A robot's pedestal stands on four legs of 120 mm square steel tube, each welded upright on a 15 mm steel foot plate. This part stiffens the corner between leg and foot; three go round each leg.

Requirements, measured from the corner where leg and plate meet:
- Along the plate there is 131 mm to its edge. On the diagonal, an anchor's washer begins 133 mm out. The other two parts stand on flat sides of the leg, and beside each an anchor's washer lies 5.5 mm from the part's face, from 85 mm out.
- The leg is already welded to the plate all round, and that weld must stay whole.
- When the robot's turning drive peaks, the leg's end is bent by 570 N m. Assume that one part may have to take it alone.
- The hall is dusty, and the pedestal is painted as a whole.
- 1,440 a year.

The part joins two mild steel pieces by welding, so I cut it by laser from 12 mm S235 plate, with no tooling.

It runs 108 mm out along the foot, which leaves 23 mm of plate for the end weld, and 282 mm up the leg. The inner corner is clipped by 30 x 30 mm, so that it steps over the leg's own weld. That leaves 252 mm of contact on the leg. With 570 N m on one gusset, the bending stress along that edge is 570,000 / (12 × 252² / 6) = 4.5 MPa. The 78 mm of contact on the foot bear 47 MPa, so it works as a stiffener with strength to spare.

The washers beside it leave room for only a small fillet along the foot. One with a 3 mm throat is 4.2 mm wide and stays 1.3 mm clear. A pair of them, one on each face, bears 570,000 / (2 × 3 × 78² / 6) = 94 MPa, less than half of what such a weld in S235 may carry.

The outer edge slopes from 90 mm high at the toe to 40 mm wide at the top, which drops plate that would carry little. The two outer corners are rounded, R30 and R24.

CAD program (FreeCAD, mm):

```python
"""Gusset."""

import math
import FreeCAD as App
import Part
from FreeCAD import Vector

GUSSET_T, GUSSET = 12, [(30, 0), (108, 0), (108, 90, 30), (40, 282, 24), (0, 282), (0, 30)]


def outline(points, z=0):
    """A face from corners (x, y) or (x, y, radius)."""
    spots, ends, edges = [Vector(p[0], p[1], z) for p in points], [], []
    for k, p in enumerate(points):
        here = spots[k]
        a, b = (spots[k - 1] - here).normalize(), (spots[(k + 1) % len(spots)] - here).normalize()
        r, half = p[2] if len(p) > 2 else 0, a.getAngle(b) / 2
        back = r / math.tan(half)
        middle = here + (a + b).normalize() * (r / math.sin(half) - r) if r else None
        ends.append((here + a * back, middle, here + b * back))
    for k, (start, middle, end) in enumerate(ends):
        if middle is not None:
            edges.append(Part.Arc(start, middle, end).toShape())
        following = ends[(k + 1) % len(ends)][0]
        if (following - end).Length > 1e-4:
            edges.append(Part.LineSegment(end, following).toShape())
    return Part.Face(Part.Wire(edges))


def prism(points, z0, z1):
    return outline(points, z0).extrude(Vector(0, 0, z1 - z0))


result = prism(GUSSET, 0, GUSSET_T)
Part.show(result)
```
